Two of these half rings make one row of fixed blades near the inlet of a turbo pump, where they pass gas on from one spinning row to the next; they go in from the sides, because the rotor is one piece and already in place. Measured from the row's lower face, a spacer ring with a 184 bore carries it at 0, another centres it in a 193.1 skirt and presses on it at 10.5, the rotor's drum inside is 96 across, and the rotor's rows end at -1.5 and begin again at 12, the upper one with blades that slope at 35 degrees and tips that run at 343 m/s. Its blades carry only their own weight, in high vacuum, with 1 to 1.5 of running clearance, and 160 are needed a year.

Since the one-piece rotor is in the way, the row is split across its diameter. Each half stops 0.1 short of the middle, so the two never push each other apart inside the skirt.

It is cut from 6061-T6 plate, turned and then milled on five axes, so rim and blades are one piece with no joint to trap gas. The rim runs from 184 to 193 across and is 10.5 high, and the spacers clamp it. The blades hang inward from it and end free at a radius of 49, which is 1 clear of the drum.

Each half has sixteen blades, 1 thick. They slope at 35 degrees against the rotor's, so that gas thrown sideways by one row meets an open channel to the next. At the rim they stand π x 184/32 = 18 apart and each covers 16, so the row stays partly open there. This close to the inlet, letting gas through matters more than blocking its return. Further in the blades draw together, to π x 98/32 = 9.6 apart at their free ends. Seen along the axis they overlap inside a radius of 81, so only the outer 11 of their 43 length is open.

CAD program (build123d, mm):

```python
"""Inlet stator half. The origin lies on the pump's axis at half the row's height, so the row's lower face is at z = -5.25."""

import math
from build123d import *

TIP_GAP = 1
BLADE_T = 1
BLADE_LAND = 0.3
RIM_R = 92
RIM_OUT_R = 96.5
ROWS = {"outlet": (10, 3.5, 4), "middle": (22, 6.5, 3), "inlet": (35, 10.5, 2)}  # blade angle, row height, stages
BLADES, ROOT_RS = {"outlet": 26, "middle": 36, "inlet": 32}, {"outlet": 66, "middle": 57, "inlet": 48}


def turn(*outline, mode=Mode.ADD):
    """Revolves an outline of (radius, z) or (radius, z, fillet) about the z axis."""
    with BuildSketch(Plane.XZ) as section:
        with BuildLine():
            Polyline(*[point[:2] for point in outline], close=True)
        make_face()
        for r, z, radius in (point for point in outline if len(point) > 2):
            fillet(section.vertices().sort_by_distance((r, z, 0))[0], radius)
    revolve(section.sketch, Axis.Z, mode=mode)


def blade_row(kind, r0, r1, hand, count, zs=(0,)):
    """Flat blades between two radii. Seen along the axis, those of the inlet row overlap inside a radius of 81."""
    (angle, h, _), pitch = ROWS[kind], 360 / BLADES[kind]
    slope = math.radians(angle)
    wide = (h + BLADE_T / math.cos(slope) - 2 * BLADE_LAND) / math.tan(slope)
    with BuildPart() as blade:
        with BuildSketch(Plane.YZ):
            Rectangle(2 * wide, BLADE_T, rotation=hand * angle)
            Rectangle(wide, h, mode=Mode.INTERSECT)
        extrude(amount=r1 + 1)
        turn((r0, -h), (r1, -h), (r1, h), (r0, h), mode=Mode.INTERSECT)
    with Locations(*[(0, 0, z) for z in zs]), PolarLocations(0, count, pitch / 2, pitch * count):
        add(blade.part)


kind = "inlet"

h = ROWS[kind][1]
with BuildPart() as half:
    turn((RIM_R, -h / 2), (RIM_OUT_R, -h / 2), (RIM_OUT_R, h / 2), (RIM_R, h / 2))
    blade_row(kind, ROOT_RS[kind] + TIP_GAP, RIM_R + 1, -1, BLADES[kind] // 2)
    split(bisect_by=Plane.XZ.offset(-0.1), keep=Keep.BOTTOM)

result = half.part
```
